Backbone of a grill-lid thermometer: it joins head to stem and clamps both to the lid. Heights run forward from the rear of the case's centre.

- Case: 0.5 mm sheet at 0, with a D-shaped hole Ø9.1, flat 3.75 mm below the axis.
- A dial and a plate, holes Ø6, turn on it; the dial's front is at 3.0 mm. A bearing bush (shank 3.02 × 5 mm, flange Ø9) seats there.
- Housing: D-shaped socket Ø13.4, flat 5.2 mm below the axis, seat at -2.2 mm, hole Ø8.4.
- Lid: outer face at -3.5 mm, 10 to 25 mm thick, hole Ø9. Behind it lie 4.05 mm of washers and a 5.5 mm M8 nut. One washer is a disc spring, pressed flat through 0.35 mm by about 1300 N; hot, the thread outgrows the lid by 0.11 mm.
- Stem tube: Ø4.8, front end at -33.2 mm; smoke-tight.
- An Ø0.8 shaft is threaded through from behind.
- Pull 1560 N, tightened cold; 450 °C in use.
- 20,000 a year.

It must weld, stand 450 °C and carry a thread, so it is stainless 304. Cold heading forms the head and both flats and saves bar; the thread is rolled. The journal and bores are then turned.

The head is Ø13, 2.2 mm thick, with its flat at 5 mm, so it enters the housing one way. A spigot of Ø9, flat at 3.7 mm, clocks the case. The Ø5.85 journal ends at 3.0 mm, with an Ø3 seat for the bush.

On a 25 mm lid the nut ends at -38.1 mm. The thread runs to -42.2 mm, about 4 mm further. Beyond it a plain Ø6.4 nose lets the nut pass and takes the stem's weld.

The stem sits in a socket of Ø4.9, 12 mm deep. The thread's root there leaves 14 mm²: 1560 / 14 = 112 MPa, against about 205 MPa yield cold. At 450 °C yield falls to about 95 MPa, but the thread's growth lets the disc spring, flat after tightening, rise by 0.11 mm. The pull drops to about 1300 × 0.24 / 0.35 = 890 N, or 64 MPa. The socket's conical end guides the shaft into the 2.8 mm passage.

CAD program (FreeCAD, mm):

```python
"""Connector."""

from math import radians, sqrt, tan
import FreeCAD as App
import Part
from FreeCAD import Vector

DIAL_T = 0.6
DIAL_Z = -16
PLATE_T = 0.5
CROWN_H = 0.8
WAVE_H = 1.3
PLATE_Z = DIAL_Z - DIAL_T - CROWN_H - PLATE_T
CASE_T = 0.5
BOSS_H = 0.7
FLOOR_Z = PLATE_Z - WAVE_H
THREAD_D = 8
THREAD_L = 40
HEAD_D, HEAD_FLAT, HEAD_H = 13, 5, 2.2  # the flat lets it into the housing one way only
SPIGOT_D = 9
SPIGOT_FLAT = 3.7
SPIGOT_H = 0.6
JOURNAL_D, JOURNAL_EDGE = 5.85, 0.25  # it centres plate and dial before the bush goes in
NOSE_D = 6.4
NOSE_L = 3
PASSAGE_D, SEAT_D, SEAT_L, SOCKET_L = 2.8, 3, 7, 12
DRILL_POINT = 118  # the cones in connector and bush funnel the shaft
HEAD_Z = FLOOR_Z + BOSS_H - CASE_T
JOURNAL_H = DIAL_Z - HEAD_Z
STEM_D = 4.8
SLIP = 0.1


def d_section(d, flat):
    """A circle with one flat, which faces -y."""
    x = sqrt((d / 2) ** 2 - flat ** 2)
    left, right = Vector(-x, -flat, 0), Vector(x, -flat, 0)
    arc = Part.Arc(left, Vector(0, d / 2, 0), right)
    return Part.Face(Part.Wire([arc.toShape(), Part.LineSegment(right, left).toShape()]))


def point_depth(d):
    """The length of a drill's point, up to the diameter d."""
    return d / 2 / tan(radians(DRILL_POINT / 2))


end, lead, socket_d = -HEAD_H - THREAD_L, (THREAD_D - NOSE_D) / 2, STEM_D + SLIP
socket_z = end - NOSE_L + SOCKET_L

# socket of the stem
socket = Part.makeCylinder(socket_d / 2, SOCKET_L, Vector(0, 0, end - NOSE_L)).fuse(
    Part.makeCone(socket_d / 2, 0, point_depth(socket_d), Vector(0, 0, socket_z))
)

profile = [(0, end - NOSE_L), (NOSE_D / 2, end - NOSE_L), (NOSE_D / 2, end), (THREAD_D / 2, end + lead),
           (THREAD_D / 2, 0), (JOURNAL_D / 2, 0), (JOURNAL_D / 2, JOURNAL_H - JOURNAL_EDGE),
           (JOURNAL_D / 2 - JOURNAL_EDGE, JOURNAL_H), (0, JOURNAL_H), (0, end - NOSE_L)]
connector = Part.Face(Part.makePolygon([Vector(x, 0, z) for x, z in profile])).revolve(
    Vector(0, 0, 0), Vector(0, 0, 1), 360
)
head = d_section(HEAD_D, HEAD_FLAT).extrude(Vector(0, 0, -HEAD_H))
spigot = d_section(SPIGOT_D, SPIGOT_FLAT).extrude(Vector(0, 0, SPIGOT_H))
connector = connector.fuse(head).fuse(spigot)

passage = Part.makeCylinder(PASSAGE_D / 2, JOURNAL_H - socket_z, Vector(0, 0, socket_z))
seat = Part.makeCylinder(SEAT_D / 2, SEAT_L, Vector(0, 0, JOURNAL_H - SEAT_L))
connector = connector.cut(passage).cut(seat).cut(socket).removeSplitter()

result = connector
Part.show(result)
```
